You have the rear shell of a tilting camera head. The origin is on the tilt axis, midway between the fork's arms: x along the axis, y aft, z up.

The arms are 58 mm apart, and the fork's base is 57 mm behind the axis. The corners between arms and base are rounded to a 10 mm radius. A hollow trunnion enters each side: 15 mm pilot with an O-ring round it, end face at x ±25, three M2 on a 9 mm circle. Wires come through one of them. The zoom camera, 32 × 41 mm, reaches forward from a plate that seats at y 20 on two M4 at z ±31. The front shell meets yours at y −14. It brings the O-ring, whose path is 51 wide and 99 high, and four M3 screws at (±22, ±37).

Tilt is ±135°. A 3 mm pin in the port arm, 15.5 mm behind the axis and reaching in to x 26.5, must stop the head just past that. The drive slips at 0.6 N m. Inside is air at 0.7 bar, outside sewage. Keep it light, as the crawler floats. 50 a year.

The head turns in a tight fork, so its outside is a barrel round the tilt axis: 111 mm across and 56 wide, with its rims bevelled 10 mm to pass the fork's rounded corners. It clears each arm by 1 mm and the base by 1.5 mm at every angle. It is milled from 6061, tumbled and anodised.

The room inside is 42 mm wide at the axis, which leaves 4 mm of wall behind the trunnion seats for their M2 threads. The seats are bored 15 mm, 3 deep, with a 4.5 mm hole for the wires. The room narrows above and below, so the front face stays flat under the seal and has metal for the M3 threads.

Weight comes out in two places. A pocket lies behind the camera's plate, and a recess 5 mm deep in each cheek leaves at least 2 mm of wall.

An arc groove in the port cheek, 3.5 mm wide and 2 deep, runs ±137° and stops on the pin. At 0.6 N m the pin sees only 39 N. Five shallow grooves run round the barrel.

The part in build123d (millimetres):

```python
"""Head."""

import math
from build123d import *

SIDES = (-1, 1)  # starboard, port
PITCH = {2: 0.4, 2.5: 0.45, 3: 0.5, 4: 0.7, 5: 0.8, 6: 1}
TRUNNION_X = 25
TRUNNION_PCD = 9
HEAD_R = 55.5
HEAD_HALF = 28
HEAD_BEVEL = 10
HEAD_SPLIT = -14
HEAD_GROOVES, HEAD_GROOVE_W, HEAD_GROOVE_DEPTH = (-12, -6, 0, 6, 12), 2, 1.2
HEAD_SCREWS = [(a * 22, b * 37) for a in SIDES for b in SIDES]
HEAD_ROOM = [(7, 47, 5.5), (21, 23, 5.5), (21, -23, 5.5), (7, -47, 5.5)]
CRADLE_Y = 20
CRADLE_SCREWS = [(0, -31), (0, 31)]
STOP_R, STOP_ARC = 15.5, 137
X = Vector(1, 0, 0)
Y = Vector(0, 1, 0)


def across(axis, at):
    """The sketch plane across an axis; its coordinates are the other two, in the order x, y, z."""
    return Plane(axis * at, x_dir=Y if axis == X else X, z_dir=-Y if axis == Y else axis)


def on(axis, at, points):
    return [across(axis, at).from_local_coords(p) for p in points]


def polar(r, angle):
    return r * math.cos(math.radians(angle)), r * math.sin(math.radians(angle))


def bolt_circle(d, count, start=0):
    return [polar(d / 2, start + 360 * k / count) for k in range(count)]


def facing(at, out, x=None):
    """A place whose z points along out."""
    x = x or (Y if abs(out.X) > 0.9 else X)
    return Plane(Vector(at), x_dir=x - out * x.dot(out), z_dir=out).location


def rect(u0, u1, v0, v1, r=0):
    with BuildSketch() as sketch:
        with Locations(((u0 + u1) / 2, (v0 + v1) / 2)):
            RectangleRounded(abs(u1 - u0), abs(v1 - v0), r) if r else Rectangle(abs(u1 - u0), abs(v1 - v0))
    return sketch.sketch


def centred(w, h, r=0):
    return rect(-w / 2, w / 2, -h / 2, h / 2, r)


def disc(d, *points):
    with BuildSketch() as sketch:
        with Locations(*(points or [(0, 0)])):
            Circle(d / 2)
    return sketch.sketch


def outline(corners):
    """A polygon from (u, v) or (u, v, radius)."""
    if sum(a[0] * b[1] - a[1] * b[0] for a, b in zip(corners, corners[1:] + corners[:1])) < 0:
        corners = corners[::-1]
    with BuildSketch() as sketch:
        Polygon(*[c[:2] for c in corners], align=None)
        for u, v, r in (c for c in corners if len(c) == 3):
            fillet(sketch.vertices().sort_by_distance((u, v, 0))[0], r)
    return sketch.sketch


def symmetric(half):
    return outline(half + [(-c[0], *c[1:]) for c in half[::-1]])


def grown(shape, by):
    with BuildSketch() as sketch:
        add(shape)
        offset(amount=by)
    return sketch.sketch


def band(path, width):
    outer, inner = grown(path, width / 2), grown(path, -width / 2)
    with BuildSketch() as sketch:
        add(outer)
        add(inner, mode=Mode.SUBTRACT)
    return sketch.sketch


def pad(sketch, axis, start, end, mode=Mode.ADD, place=Location()):
    extrude(place * (across(axis, start) * sketch), amount=(start - end) if axis == Y else (end - start), mode=mode)


def pocket(sketch, axis, start, end, place=Location()):
    pad(sketch, axis, start, end, Mode.SUBTRACT, place)


def drill(points, way, d, depth, point=False):
    top = (Align.CENTER, Align.CENTER, Align.MIN)
    with Locations(*[facing(p, way) for p in points]):
        Cylinder(d / 2, depth, align=top, mode=Mode.SUBTRACT)
        if point:
            with Locations((0, 0, depth)):
                Cone(d / 2, 0, d / 2 * math.tan(math.radians(20)), align=top, mode=Mode.SUBTRACT)


def tap(points, way, d, depth, spare=2):
    """A blind thread, with its tap drill some spare pitches deeper."""
    drill(points, way, d - PITCH[d], depth + spare * PITCH[d], point=True)
    drill(points, way, d, depth)


def head_barrel(first, last):
    half = [(HEAD_HALF, 0), (HEAD_HALF, HEAD_R - HEAD_BEVEL), (HEAD_HALF - HEAD_BEVEL, HEAD_R)]
    revolve(symmetric(half).rotate(Axis.X, 180 * (last > 0)), Axis.X)
    pad(centred(4 * HEAD_HALF, 4 * HEAD_R), Y, first, last, Mode.INTERSECT)


with BuildSketch() as stop_groove:
    SlotArc(Edge.make_circle(STOP_R, start_angle=-STOP_ARC, end_angle=STOP_ARC), 3.5)
shield = rect(-3, HEAD_R, -35, 35)
with BuildSketch() as cheek:  # lightens the head behind each arm
    Circle(42)
    add(shield, mode=Mode.INTERSECT)
    Circle(20, mode=Mode.SUBTRACT)
    fillet([v for v in cheek.vertices() if abs(v.Y) > 1], 5.5)
with BuildPart() as head:
    head_barrel(HEAD_SPLIT, HEAD_R + 1)
    for x in HEAD_GROOVES:
        pocket(band(disc(2 * HEAD_R), 2 * HEAD_GROOVE_DEPTH), X, x - HEAD_GROOVE_W / 2, x + HEAD_GROOVE_W / 2)
    # inside
    pocket(symmetric(HEAD_ROOM), Y, HEAD_SPLIT, CRADLE_Y)
    pocket(centred(38, 48, 8.5), Y, CRADLE_Y, 45.5)
    tap(on(Y, HEAD_SPLIT, HEAD_SCREWS), Y, 3, 7)
    tap(on(Y, CRADLE_Y, CRADLE_SCREWS), Y, 4, 7.8)
    for s in SIDES:
        pocket(cheek.sketch, X, s * (HEAD_HALF - 5), s * HEAD_HALF)
        drill([X * (s * TRUNNION_X)], X * s, 15, 3)
        drill([X * (s * TRUNNION_X)], X * -s, 4.5, 4)
        drill(on(X, s * TRUNNION_X, bolt_circle(TRUNNION_PCD, 3)), X * -s, 2, 4)  # M2
    chamfer([e for e in head.edges().filter_by(GeomType.CIRCLE) if abs(e.radius - 7.5) < 0.01 and abs(e.arc_center.X) > HEAD_HALF - 1], 0.4)
    pocket(stop_groove.sketch, X, HEAD_HALF - 2, HEAD_HALF)

result = head.part
```
